**Seat for a robot's battery, at the foot of its steel mast**

- Datum: middle of the mast foot's flat steel top, which is 168 wide and 120 deep. y runs backward, z up.
- Battery: 76 wide, 200 long, 85 high, 2.6 kg. Its front end is at y −64. It must slide out backward with the robot standing.
- Two mast tubes rise beside it, with inner faces at x ±50.
- A separate clamping bar closes the rear. Its front face is at y 139, with M4 screws at x ±52, z 60. A foam pad on it fills the 3 mm to the battery, and its lip reaches 16 mm over the battery's top.
- Two fuse holders, 20 × 56 mm with M4 screws 46 mm apart, must be within 50 mm of the battery's sides and face the rear door.
- Van jolts of 3 g act in any direction, which is 77 N from the battery.
- 300 a year.

The battery has to be held on every side and still leave by the back. I fold a channel from 1.5 mm S235 steel and weld it to the mast foot, since both are steel and it never needs to come off.

The channel is 77 mm wide inside, 1 mm more than the battery, and its sides are 74 mm high. At 80 mm outside it passes between the tubes. The front end turns up and over the battery by 16 mm, with 0.5 mm of play, so the front cannot jump.

A forward jolt of 77 N acts about 43 mm above the front bend, which is 66 mm wide. That gives 3,300 N mm over 25 mm³, or about 130 MPa, below the 235 MPa yield.

At the rear the sides fold outward into flanges, reaching 84 mm from the middle. Pressed-in M4 nuts there take the clamping bar and, just outside it, both fuse holders.

The part in CadQuery (millimetres):

```python
"""Battery tray. A channel with a hooked end in front, and two flanges behind for the strap and the fuses."""

import cadquery as cq

FLOOR_Z = 30
CLINCH_HOLE = 5.4
FOOT_H = 118
MAST_Z = FLOOR_Z + FOOT_H
BATTERY, BATTERY_FRONT, BATTERY_PAD, BATTERY_PLAY = (76, 200, 85), -64, 3, 1  # it slides out backward between the tubes
STRAP_T, CRADLE_WALL, CRADLE_HALF, LIP_W, LIP_L = 1.5, 74, 84, 66, 16
BATTERY_Z, BATTERY_BACK = MAST_Z + STRAP_T, BATTERY_FRONT + BATTERY[1]
STRAP_Y = BATTERY_BACK + BATTERY_PAD
STRAP_Z = 208
LIP_Z = BATTERY_Z + BATTERY[2] + BATTERY_PLAY / 2
STRAP_SCREWS = [(side * 52, STRAP_Z) for side in (1, -1)]
FUSE = (20, 56, 20, 46)
FUSES = [(FUSE, side * 72, STRAP_Y, 188) for side in (1, -1)]
FUSE_SCREWS = [(x, z + end * size[3] / 2) for size, x, _, z in FUSES for end in (1, -1)]


def mirrored(half):
    return half + [(-x, y) for x, y in half[::-1]]


def folded(line, t, workplane, width):
    """Sheet of thickness t along that middle line, with right-angled bends to an inside radius of t."""
    way = [cq.Vector(*p) for p in line]
    lefts = [cq.Vector(0, 0, 1).cross(b - a).normalized() for a, b in zip(way, way[1:])]
    steps, turns = [lefts[0], *[a + b for a, b in zip(lefts, lefts[1:])], lefts[-1]], [a.cross(b).z for a, b in zip(lefts, lefts[1:])]
    skins = {side: [p + step * (side * t / 2) for p, step in zip(way, steps)] for side in (1, -1)}
    base = workplane.workplane(offset=-width / 2)
    outline = [(p.x, p.y) for p in skins[-1] + skins[1][::-1]]
    sheet = base.polyline(outline).close().extrude(width)
    for side, skin in skins.items():
        for corner, turn in zip(skin[1:], turns):
            middle = base.plane.toWorldCoords((corner.x, corner.y, width / 2)).toTuple()
            sheet = sheet.edges(cq.selectors.NearestToPointSelector(middle)).fillet(t if side * turn > 0 else 2 * t)
    return sheet


t, start, end = STRAP_T, BATTERY_FRONT + STRAP_T, STRAP_Y - 2 * STRAP_T
side, front, lip, flange_z = (BATTERY[0] + BATTERY_PLAY + t) / 2, BATTERY_FRONT - t / 2, LIP_Z - MAST_Z + t / 2, 4 * t

tray = folded(
    mirrored([(side, CRADLE_WALL), (side, t / 2)]),
    t,
    cq.Workplane("XZ", origin=(0, (start + end) / 2, 0)),
    end - start,
)
tray = tray.union(
    folded([(0, t / 2), (front, t / 2), (front, lip), (BATTERY_FRONT + LIP_L, lip)], t, cq.Workplane("YZ"), LIP_W)
)
for s in (1, -1):
    tray = tray.union(
        folded(
            [(s * side, 0), (s * side, STRAP_Y - t / 2), (s * CRADLE_HALF, STRAP_Y - t / 2)],
            t,
            cq.Workplane("XY", origin=(0, 0, (CRADLE_WALL + flange_z) / 2)),
            CRADLE_WALL - flange_z,
        )
    )

holes = (
    cq.Workplane("XZ", origin=(0, STRAP_Y, 0))
    .pushPoints([(x, z - MAST_Z) for x, z in STRAP_SCREWS + FUSE_SCREWS])
    .circle(CLINCH_HOLE / 2)
    .extrude(t)
)
result = tray.cut(holes)
```
